When a solar cleaning robot crosses a bridge between rows or enters its parking frame, a small idle roller at its lower end guides it along a rail. On the array itself this roller touches nothing.

Datum: the underside of a 15 mm shoulder on an upright stainless stem.

- Below the shoulder, the stem is a 10 mm pin, 21 mm long.
- A circlip on the pin has its upper face at 18 mm and reaches 8.1 mm from the axis.
- Only the roller may meet the rail, never the pin or the clip.
- Room: 35 mm below the shoulder. A module frame can come within 10.5 mm of the axis, and reaches up to 5 mm below the shoulder.
- Speed along the rail up to 22.6 m/min, with light knocks and no steady load.
- Dust and rain, no lubrication.
- 200 a year.

With no steady load and no grease, a plain plastic bearing is enough. Acetal slides on stainless steel and is not harmed by rain. At 200 a year it is turned from rod and needs no mould.

The outside is 24 mm, which stands 4.5 mm proud of the shoulder. At full height, its 12 mm radius would run 1.5 mm into the nearest frame, where a deep one reaches below the shoulder. So the top 8 mm of the outside is turned down to 18 mm, which leaves 1.5 mm clear beside the frame and 3 mm under it; the rail meets the full diameter below. At 22.6 m/min the roller turns at about 300 rpm.

The 10.2 mm bore is 17.6 mm long, which leaves 0.4 mm of end play between shoulder and clip. Below it, an 18 mm recess takes the circlip with about 1 mm to spare. The roller is 22.8 mm long, so it ends about 2 mm below the pin and covers both pin and clip.

The part in CadQuery (millimetres):

```python
"""Stem roller. z = 0 is its top, 0.2 below the stem's shoulder when the end play is shared equally; the roller runs down from there."""

import cadquery as cq

GLASS = 58
BREAK = 0.5  # lead-in chamfer
HOUSING_BOTTOM = 15
GUIDE_BAR = (300, 35, 12)
GUIDE_H = HOUSING_BOTTOM - GUIDE_BAR[2]
STEM_L = 38
STEM_PIN = 10
STEM_PIN_L = 18
STEM_ROLLER_D, STEM_ROLLER_PLAY, STEM_ROLLER_RECESS = 24, 0.2, 18
STEM_ROLLER_NECK_D, STEM_ROLLER_NECK_L = 18, 8  # the top passes beside a deep module frame
STEM_ROLLER_L = GLASS + GUIDE_H - STEM_L - STEM_ROLLER_PLAY

bore_r = (STEM_PIN + STEM_ROLLER_PLAY) / 2
recess_top = 2 * STEM_ROLLER_PLAY - STEM_PIN_L

# Free corners: both ends, the rim of the body and the mouth of the bore in the recess
free_corners = (
    cq.selectors.StringSyntaxSelector("<Z or >Z")
    + cq.selectors.RadiusNthSelector(0)
    + cq.selectors.RadiusNthSelector(-1)
)

roller = (
    cq.Workplane("XZ")
    .polyline([
        (STEM_ROLLER_D / 2, -STEM_ROLLER_L),
        (STEM_ROLLER_D / 2, -STEM_ROLLER_NECK_L),
        (STEM_ROLLER_NECK_D / 2, -STEM_ROLLER_NECK_L),
        (STEM_ROLLER_NECK_D / 2, 0),
        (bore_r, 0),
        (bore_r, recess_top),
        (STEM_ROLLER_RECESS / 2, recess_top),
        (STEM_ROLLER_RECESS / 2, -STEM_ROLLER_L),
    ])
    .close()
    .revolve(360, (0, 0, 0), (0, 1, 0))
    .edges(free_corners)
    .chamfer(BREAK)
)

result = roller
```
